Design the block that holds a gearmotor in line with a rotary valve on a syringe pump. Zero is the valve's axis and the plate face that the block is screwed to; depths run rearward.

- Plate: a ledge 15 below the axis; a 3 mm dowel, 3 proud, at 17 right and 10 up; M3 screws at 17 left, 10 up and 17 right, 10 down, reaching 6.2 in.
- Gearmotor: face at depth 33, pilot 16 × 2, four M3 on a 22 circle, shaft 6.
- Valve shaft: disc 31 across at depth 15; hub 13 across ending at 25, with a set screw at 21 reached from above.
- Thrust bearing 14 × 5 behind the hub, centred by the gearmotor's shaft. It brings 35 N rearward, which must not load the gearbox.
- Slotted optical switch on the left, astride the disc: flange 24.6 × 6.3 × 3, holes 19 apart, two prongs 12 × 6.3 overall, outer face 22 from the axis.

Torque peaks at 0.44 N m. The place is dry. We build 400 a year.

Alignment matters most here, so I mill the block from 6061, 44 wide, 30 high and 33 deep, and anodise it. Its underside sits on the plate's ledge for height. The dowel enters a slot 0.8 taller than it is wide, so it sets only the sideways place.

A 32 mm hollow clears the disc by 0.5. A 16 mm opening through top and bottom lets the set screw's key in. The M3 threads sit 10 above and below the axis, where the round hollow leaves a thicker wall.

The rear web is 4 thick. Its back has a 16.04 seat for the gearmotor's pilot. Its front has a 14.5 seat, 1 deep, for the thrust bearing; the play lets the motor's shaft centre the races. Between the two seats 0.8 of metal remains. It bears the 35 N with an estimated 16 MPa in bending, and the pilot stays 0.2 clear.

On the left, a groove 3 deep sinks the switch's flange flush, and a 13 × 10 window passes its prongs.

The part in CadQuery (millimetres):

```python
"""Valve mount. Holds the gearbox in line with the valve, seats the thrust bearing and houses the index disc; open above and below, for the set screw's key.

x runs rearward, y to the left, z up. The brief's zero, on the valve's axis at the plate face, lies at x = 7, y = 0, z = 112.
"""

from math import cos, radians, sin, tan
import cadquery as cq

SIDES = (1, -1)  # left, right
CLEAR = {3: 3.4, 4: 4.5}
PITCH = {3: 0.5, 4: 0.7}
PUMP_WIDE = 44
FACE_T = 8
REBATE = 1
SHELF_X = FACE_T - REBATE
SHELF_T = 8
DOWEL_D = 3
THREAD_DEEP = 7.5
DOWEL_DEEP = 4.5
DOWEL_SLIP = DOWEL_D + 0.02
SWITCH_HOLES, SWITCH_EAR = 19, 3
Z_VALVE = 112
MOUNT_WALL_X, MOUNT_END, MOUNT_H, MOUNT_BORE, MOUNT_OPENING = 36, 40, 30, 32, 16
MOUNT_SCREWS, MOUNT_DOWEL, MOUNT_DOWEL_SLOT = [(17, Z_VALVE + 10), (-17, Z_VALVE - 10)], (-17, Z_VALVE + 10), 0.8
GEAR_PILOT = 16
GEAR_CIRCLE = 22
DISC_X = 22
HUB_END = 32
THRUST_D = 14
THRUST_H = 5
WEB_HOLE = 8
THRUST_BORE, THRUST_SEAT, GEAR_PILOT_DEEP = THRUST_D + 0.5, HUB_END + THRUST_H - MOUNT_WALL_X, 2.2  # the bore is wide, so that the gearbox's shaft centres both races


def polar(centre, radius, angle):
    return centre[0] + radius * cos(radians(angle)), centre[1] + radius * sin(radians(angle))


def across(x):
    """The workplane at x whose own x and y are y and z; it looks rearward."""
    return cq.Workplane("YZ", origin=(x, 0, 0))


def lengthwise(y):
    """The workplane at y whose own x and y are x and z; it looks toward -y."""
    return cq.Workplane("XZ", origin=(0, y, 0))


def point(d):
    """Length of the point of a 118 degree drill."""
    return d / 2 / tan(radians(59))


def stepped_hole(place, way, *steps):
    """The cutter for a hole from corners (diameter, depth); way 1 goes in toward the rear, -1 toward the front."""
    corners = [(0, 0), *((way * deep, d / 2) for d, deep in steps)]
    if steps[-1][0]:
        corners.append((way * steps[-1][1], 0))
    return cq.Workplane("XY", origin=place).polyline(corners).close().revolve(360, (0, 0, 0), (1, 0, 0))


def blind_thread(place, way, d, deep):
    """A thread at its major diameter, with the tap drill three pitches deeper."""
    core, drilled = d - PITCH[d], deep + 3 * PITCH[d]
    return stepped_hole(place, way, (d, 0), (d, deep), (core, deep), (core, drilled), (0, drilled + point(core)))


def seat(place, way, d, deep, through=None):
    """A bored seat with a lead-in, and a smaller hole on through the wall."""
    return stepped_hole(place, way, (d + 0.6, 0), (d, 0.3), (d, deep), *([(through, deep), (through, SHELF_T)] if through else []))


GEAR_SCREWS = [polar((0, Z_VALVE), GEAR_CIRCLE / 2, a) for a in range(45, 360, 90)]
INDEX_SCREWS = [(DISC_X + s * SWITCH_HOLES / 2, Z_VALVE) for s in SIDES]
INDEX_Y, INDEX_GROOVE, INDEX_WINDOW = PUMP_WIDE / 2 - SWITCH_EAR, 7, (13, 10)
INDEX_DEEP = PUMP_WIDE / 2 - MOUNT_OPENING / 2

mount = (
    across(SHELF_X)
    .center(0, Z_VALVE)
    .rect(PUMP_WIDE, MOUNT_H)
    .extrude(MOUNT_END - SHELF_X)
)

# the bore, open above and below
mount = (
    mount.copyWorkplane(across(SHELF_X))
    .moveTo(0, Z_VALVE)
    .circle(MOUNT_BORE / 2)
    .cutBlind(MOUNT_WALL_X - SHELF_X)
    .copyWorkplane(across(SHELF_X))
    .moveTo(0, Z_VALVE)
    .rect(MOUNT_OPENING, MOUNT_H)
    .cutBlind(MOUNT_WALL_X - SHELF_X)
)

# the gearbox's pilot and screws, and the thrust bearing's seat
mount = (
    mount.cut(seat((MOUNT_END, 0, Z_VALVE), -1, GEAR_PILOT + 0.04, GEAR_PILOT_DEEP, WEB_HOLE))
    .cut(seat((MOUNT_WALL_X, 0, Z_VALVE), 1, THRUST_BORE, THRUST_SEAT))
    .copyWorkplane(across(MOUNT_END))
    .pushPoints(GEAR_SCREWS)
    .circle(CLEAR[3] / 2)
    .cutBlind(-(MOUNT_END - MOUNT_WALL_X))
)

# the front face's threads and dowel slot
for y, z in MOUNT_SCREWS:
    mount = mount.cut(blind_thread((SHELF_X, y, z), 1, 3, THREAD_DEEP))
mount = (
    mount.copyWorkplane(across(SHELF_X))
    .pushPoints([MOUNT_DOWEL])
    .slot2D(MOUNT_DOWEL_SLOT + DOWEL_SLIP, DOWEL_SLIP, 90)
    .cutBlind(DOWEL_DEEP)
)

# the index switch's groove, window and screws
groove = cq.Workplane("XY", origin=(0, INDEX_Y, Z_VALVE)).box(
    2 * MOUNT_END, SWITCH_EAR, INDEX_GROOVE, centered=(True, False, True)
)
window = (
    lengthwise(PUMP_WIDE / 2)
    .center(DISC_X, Z_VALVE)
    .rect(*INDEX_WINDOW)
    .extrude(INDEX_DEEP)
    .edges("|Y")
    .fillet(1.7)
)
mount = (
    mount.cut(groove)
    .cut(window)
    .copyWorkplane(lengthwise(PUMP_WIDE / 2))
    .pushPoints(INDEX_SCREWS)
    .circle(3 / 2)
    .cutBlind(INDEX_DEEP)
)

result = mount
```
